This column turns on the waist of a bench-top robot arm and carries its shoulder joint. Datum: where the waist axis (Y, up) crosses the shoulder axis (Z); X is forward. Sizes in mm.

- Waist plate at Y −134: M8 threads at X/Z (±29.5, ±18) and (0, ±26.5), 8 mm pins at (±29, 0). A 20 mm bundle of leads rises in the centre.
- Gear unit on Z 66: pilot 72, twelve M4 on 102, the first at 15°.
- Motor plate against Z 25, from the −Z side: four M4 at X/Y (±38.5, −18.2) and (±20, −100.2). The 60 mm square motor's body points to −Z; its belt runs up to the gear.
- Two 10 mm buffer pins, 27 deep from Z 66, at radius 64, 231° and 336°; 5 kN each.
- To zero the joint, a 5 mm gauge pin is put past the arm into a hole 8 deep from Z 66, at radius 58, 350°.
- The arm swings beyond Z 63 outside radius 75, and ahead of X 70.
- Peak torque: 330 N m about Y, 204 about Z.
- Indoors; 120 a year; separate covers may close openings.

The part is a hollow column with seats facing three ways. At 120 a year I sand-cast it in A356, treated to T6, and mill only the seats. Walls are 5 to 6 mm with 1° of draft, and the outside is powder-coated.

The foot is 12 mm thick, with spot faces that leave 11 mm under the six M8. At 16 kN each and a friction of 0.15 they hold 0.15 × 96,000 × 0.032 = 460 N m, above the 330 N m peak, so the pins only locate.

Those screws sit deep inside. The drum on top, 57 mm in radius, is therefore open above Y 18, and a long key goes straight down. Where this opening meets the ring that carries the gear, a 12 mm radius avoids a sharp notch.

The far side is open for the motor, the near side for the belt. Each buffer pin gets its own boss on the drum, inside radius 75, so the arm clears it.

CAD program (CadQuery, mm):

```python
"""Shoulder."""

import math

import cadquery as cq

J2_HEIGHT = 265
WALL = 5
DRAFT = 1
LEAD_IN = 0.5
METRIC = {3: dict(pitch=0.5, core=2.5, clear=3.4, sink=6.5), 4: dict(pitch=0.7, core=3.3, clear=4.5, sink=8),
          8: dict(pitch=1.25, core=6.8, clear=9, sink=15)}
GEAR_32_FACE = 28
GEAR_25 = dict(pcd=102, n=12, m=4, pilot=72)
TOOTH_PITCH = 5
J2 = dict(small=24, large=32, belt=53)  # teeth of both pulleys and the belt
STOP_PIN_D = 10
BUFFER_PIN_SEAT = 27  # how deep it sits
ZERO_D = 5


def polar(r, angle):
    return r * math.cos(math.radians(angle)), r * math.sin(math.radians(angle))


def ring(pcd, n, start=0):
    return [polar(pcd / 2, start + 360 * k / n) for k in range(n)]


def shifted(points, dx, dy=0):
    return [(x + dx, y + dy) for x, y in points]


def turned(points, angle):
    c, s = polar(1, angle)
    return [(c * x - s * y, s * x + c * y) for x, y in points]


def both_sides(*points):
    return [(x, side * y) for x, y in points for side in (1, -1)]


def pitch_radius(teeth):
    return teeth * TOOTH_PITCH / (2 * math.pi)


def centres(drive):
    """Distance from the reducer to the motor at which the belt is taut."""
    big, small, c = pitch_radius(drive["large"]), pitch_radius(drive["small"]), 100
    for _ in range(20):
        a = math.asin((big - small) / c)
        c = (drive["belt"] * TOOTH_PITCH - big * (math.pi + 2 * a) - small * (math.pi - 2 * a)) / (2 * math.cos(a))
    return c


def flange_bolts(gear):
    return ring(gear["pcd"], gear["n"], 180 / gear["n"])


J1_SEAT = 89
PLATE_T = 8
ZERO_BOSS = 12
ZERO_DEPTH = 8
WAIST_T = 14
WAIST_TOP = J1_SEAT + GEAR_32_FACE + WAIST_T
FOOT_BOLTS, FOOT_DOWELS, FOOT_BORE = both_sides((-29.5, 18), (0, 26.5), (29.5, 18)), [(-29, 0), (29, 0)], 36
FOOT_SEAT, FOOT_SPOT = 11, 15.5  # the six M8 at 16 kN each hold 460 N m by friction
FOOT_Y = WAIST_TOP - J2_HEIGHT
COLUMN_REAR, COLUMN_FRONT, COLUMN_NEAR, COLUMN_EDGE, COLUMN_FLOOR = -44, 68, 58, 26, 10
COLUMN_FAR, FAR_WALL, FOOT_T = -43, 6, 12
BULGE, BULGE_R, COLUMN_TOP = -26, 50, (45, 24)
DRUM_R, J2_SEAT, DRUM_LEDGE, DRUM_RING = 57, 66, 18, 36
DRUM_CORNER = 12  # where the ledge of the open top runs into the ring that carries J2
COLUMN_PARTING = COLUMN_NEAR - COLUMN_EDGE
DRUM_SCREW = (-19, 51.5, 59.5)  # on top of the drum; it fills a blind thread for the clip of a user's hose
J2_STOP_R, J2_STOP_ANGLES, J2_STOP_BOSS = 64, (231, 336), 20
J2_ZERO_R, J2_ZERO_ANGLE = 58, 350
BELT_COVER_SEAT = 34
BELT_COVER_WEB = 6
BELT_COVER_SEAM = ((80, -63), (40, -32), (0, -32), (-22, -50), (-30, -60), (-55, -60))
BELT_COVER_SCREWS = [(57, -58), (-33, -115)]
J2_MOTOR_FACE, J2_PLATE_SLOTS = 17, both_sides((-44, 38.5), (38, 20))
SHOULDER_COVER_SCREWS = [(-51, 0), (51, 0), (44, -55), (44, -95), (-24, -116), (24, -116)]
Y = cq.Vector(0, 1, 0)
Z = cq.Vector(0, 0, 1)
SLOPE = math.tan(math.radians(DRAFT))


def at_z(z, points):
    return [(x, y, z) for x, y in points]


def at_y(y, points):
    return [(x, y, z) for x, z in points]


def round_body(*profile):
    """A solid turned about z from points (radius, z)."""
    return cq.Workplane("XZ").polyline(profile).close().revolve(360, (0, 0, 0), (0, 1, 0))


def stamp(points, way, profile):
    """A round feature at each point; its profile (radius, depth) runs along way."""
    body = round_body((0, profile[0][1]), *profile, (0, profile[-1][1])).val()
    return cq.Workplane().newObject([body.moved(cq.Location(cq.Plane(point, normal=way))) for point in points])


def drilled(points, way, d, depth):
    return stamp(points, way, ((d / 2, 0), (d / 2, depth)))


def seat(points, way, d, depth):
    """A bore for a pilot or a bearing, with its lead-in."""
    return stamp(points, way, ((d / 2 + LEAD_IN, 0), (d / 2, LEAD_IN), (d / 2, depth)))


def tapped(points, way, m, depth):
    """A blind thread; the core hole runs three pitches further."""
    core, past = METRIC[m]["core"] / 2, depth + 3 * METRIC[m]["pitch"]
    return stamp(points, way, ((m / 2, 0), (m / 2, depth), (core, depth), (core, past)))


def boss(points, way, d, length):
    """A cast boss, d across at its top face, that widens along way."""
    return stamp(points, way, ((d / 2, 0), (d / 2 + 1.5 * SLOPE * length, length)))


def prism(sketch, start, end, draft=0, plane="XY"):
    """Extrudes a sketch between two heights over a plane; with draft it narrows toward the end."""
    return cq.Workplane(plane).workplane(offset=start).placeSketch(sketch).extrude(end - start, taper=draft)


def outline(*points):
    """A sketch from points (x, y) or (x, y, corner radius)."""
    sketch = cq.Sketch().polygon([p[:2] for p in (*points, points[0])])
    for x, y, r in (p for p in points if len(p) > 2):
        sketch.reset().vertices(cq.selectors.NearestToPointSelector((x, y, 0))).fillet(r)
    return sketch.reset()


def column(inset, floor, far):
    """The column with its front bulge and its rounded near edges, drafted both ways from the parting."""
    side = outline((COLUMN_REAR + inset, FOOT_Y + floor), (COLUMN_FRONT - inset, FOOT_Y + floor), (COLUMN_FRONT - inset, BULGE - inset / 5, BULGE_R - inset),
                   (COLUMN_TOP[0] - inset, COLUMN_TOP[1] - inset / 2), (COLUMN_REAR + inset, COLUMN_TOP[1] - inset / 2))
    return (
        prism(side, COLUMN_PARTING, COLUMN_NEAR - inset, DRAFT)
        .union(prism(side, COLUMN_PARTING, far, DRAFT))
        .faces(">Z").edges("not(<Y or >Y)")
        .fillet(COLUMN_EDGE - inset - 0.5)
    )


def drum_radius(z):
    return DRUM_R - abs(z - COLUMN_PARTING) * SLOPE


def j2_stops():
    return [polar(J2_STOP_R, angle) for angle in J2_STOP_ANGLES]


def j2_plate_screws():
    return turned(shifted(J2_PLATE_SLOTS, centres(J2)), -90)


def belt_cover_place(z):
    """The part of the column's near side that the belt cover takes."""
    foot = FOOT_Y + FOOT_T
    points = [(BELT_COVER_SEAM[-1][0], foot), (BELT_COVER_SEAM[0][0], foot), *BELT_COVER_SEAM]
    wire = cq.Wire.makePolygon([cq.Vector(*p) for p in at_z(z, points)], close=True)
    return cq.Workplane(origin=(0, 0, z)).newObject([wire]).toPending()


def belt_window():
    """For the motor pulley, the belt and the nearest screw of the foot."""
    return outline((-26, -30), (-26, -88, 14), (-9, -88, 3), (-9, FOOT_Y + FOOT_T),
                   (9, FOOT_Y + FOOT_T), (9, -88, 3), (26, -88, 14), (26, -30))


def shoulder_skin():
    below = cq.Workplane(origin=(0, FOOT_Y - 10, 0)).box(300, 20, 300)
    cover_top = COLUMN_NEAR + 1
    cover_narrowing = (cover_top - BELT_COVER_SEAT) * SLOPE
    cover = cq.Solid.makeLoft([
        belt_cover_place(cover_top).val(),
        belt_cover_place(BELT_COVER_SEAT).offset2D(-cover_narrowing, "intersection").val(),
    ], True)
    roots = [polar(DRUM_R, angle) for angle in J2_STOP_ANGLES]
    zero = [polar(J2_ZERO_R, J2_ZERO_ANGLE - back) for back in (0, 5)]  # runs into the stop's boss
    skin = (
        column(0, -1.5, COLUMN_FAR)
        .cut(below)
        .cut(cq.Workplane(obj=cover))
        .union(stamp([(0, 0, 0)], Z, [(drum_radius(z), z) for z in (COLUMN_FAR, COLUMN_PARTING, J2_SEAT)]))
    )
    for points, r in ((j2_stops() + roots, J2_STOP_BOSS / 2), (zero, ZERO_BOSS / 2)):
        skin = skin.union(stamp(at_z(0, points), Z, ((r / 2, COLUMN_PARTING - 10), (r + 0.3, COLUMN_PARTING), (r - 0.4, J2_SEAT))))
    return skin


def shoulder_opening():
    """The far side is open for the motor and its screws."""
    return outline((-34, -109, 7), (34, -109, 7), (34, -38, 3), (46, -26, 3), (46, 30), (-46, 30), (-46, -26, 3), (-34, -38, 3))


def open_top():
    """Seen along x: the drum's top is open for the foot's screws."""
    top, far = DRUM_R + WALL, COLUMN_FAR - 1
    return outline((DRUM_LEDGE, far), (top, far), (top, DRUM_RING), (DRUM_LEDGE, DRUM_RING, DRUM_CORNER))


def shoulder_room():
    inside, far = COLUMN_NEAR - WALL, COLUMN_FAR + FAR_WALL
    cover_floor = BELT_COVER_SEAT - BELT_COVER_WEB
    foot = cq.Workplane().box(95, FOOT_T, inside - far, centered=False).translate((-40, FOOT_Y, far))
    room = (
        column(WALL, COLUMN_FLOOR, far)
        .cut(belt_cover_place(cover_floor).offset2D(WALL, "intersection").extrude(COLUMN_NEAR - cover_floor))
        .union(stamp([(0, 0, 0)], Z, [(drum_radius(z) - WALL, z) for z in (far, COLUMN_PARTING, inside)]))
        .cut(foot)
        .union(prism(belt_window(), J2_MOTOR_FACE, inside))
        .cut(boss(at_z(J2_MOTOR_FACE + PLATE_T, j2_plate_screws()), Z, 11, 35))
    )
    for stop, d in zip(j2_stops(), (J2_STOP_BOSS + 6, J2_STOP_BOSS - 1)):  # the first fills its corner
        room = room.cut(boss(at_z(J2_SEAT - BUFFER_PIN_SEAT - 8, [stop]), Z, d, BUFFER_PIN_SEAT))
    return (
        room.cut(boss(at_z(far + 5, SHOULDER_COVER_SCREWS[:2]), -Z, 8, 6))
        .union(prism(shoulder_opening(), COLUMN_FAR - 1, far + 1))
        .union(prism(open_top(), -60, 60, plane="YZ"))
        .union(cq.Workplane(origin=(0, 0, inside - 1)).circle(GEAR_25["pilot"] / 2 - 2).extrude(J2_SEAT - inside + 2))
    )


shoulder = (
    shoulder_skin()
    .cut(shoulder_room())
    .cut(seat([(0, 0, J2_SEAT)], -Z, GEAR_25["pilot"], J2_SEAT - COLUMN_NEAR + WALL))
    .cut(tapped(at_z(J2_SEAT, flange_bolts(GEAR_25)), -Z, GEAR_25["m"], 9))
    .cut(drilled(at_z(J2_SEAT, j2_stops()), -Z, STOP_PIN_D, BUFFER_PIN_SEAT + 1))
    .cut(drilled([(*polar(J2_ZERO_R, J2_ZERO_ANGLE), J2_SEAT)], -Z, ZERO_D, ZERO_DEPTH))
    .cut(tapped(at_z(J2_MOTOR_FACE + PLATE_T, j2_plate_screws()), Z, 4, 10))
    .cut(drilled(at_z(BELT_COVER_SEAT, BELT_COVER_SCREWS), -Z, 3, BELT_COVER_WEB))
    .cut(drilled(at_z(COLUMN_FAR, SHOULDER_COVER_SCREWS[2:]), Z, 3, FAR_WALL))
    .cut(tapped(at_z(COLUMN_FAR, SHOULDER_COVER_SCREWS[:2]), Z, 3, 7))
    .cut(drilled([(0, FOOT_Y, 0)], Y, FOOT_BORE, FOOT_T))
    .cut(drilled(at_y(FOOT_Y, FOOT_BOLTS), Y, METRIC[8]["clear"], FOOT_T))
    .cut(drilled(at_y(FOOT_Y + FOOT_SEAT, FOOT_BOLTS), Y, FOOT_SPOT, FOOT_T - FOOT_SEAT))
    .cut(drilled(at_y(FOOT_Y, FOOT_DOWELS), Y, 8, FOOT_T))
    .cut(drilled([DRUM_SCREW], Y, METRIC[3]["sink"], WALL))
    .cut(tapped([DRUM_SCREW], -Y, 3, 6))
)

result = shoulder
```
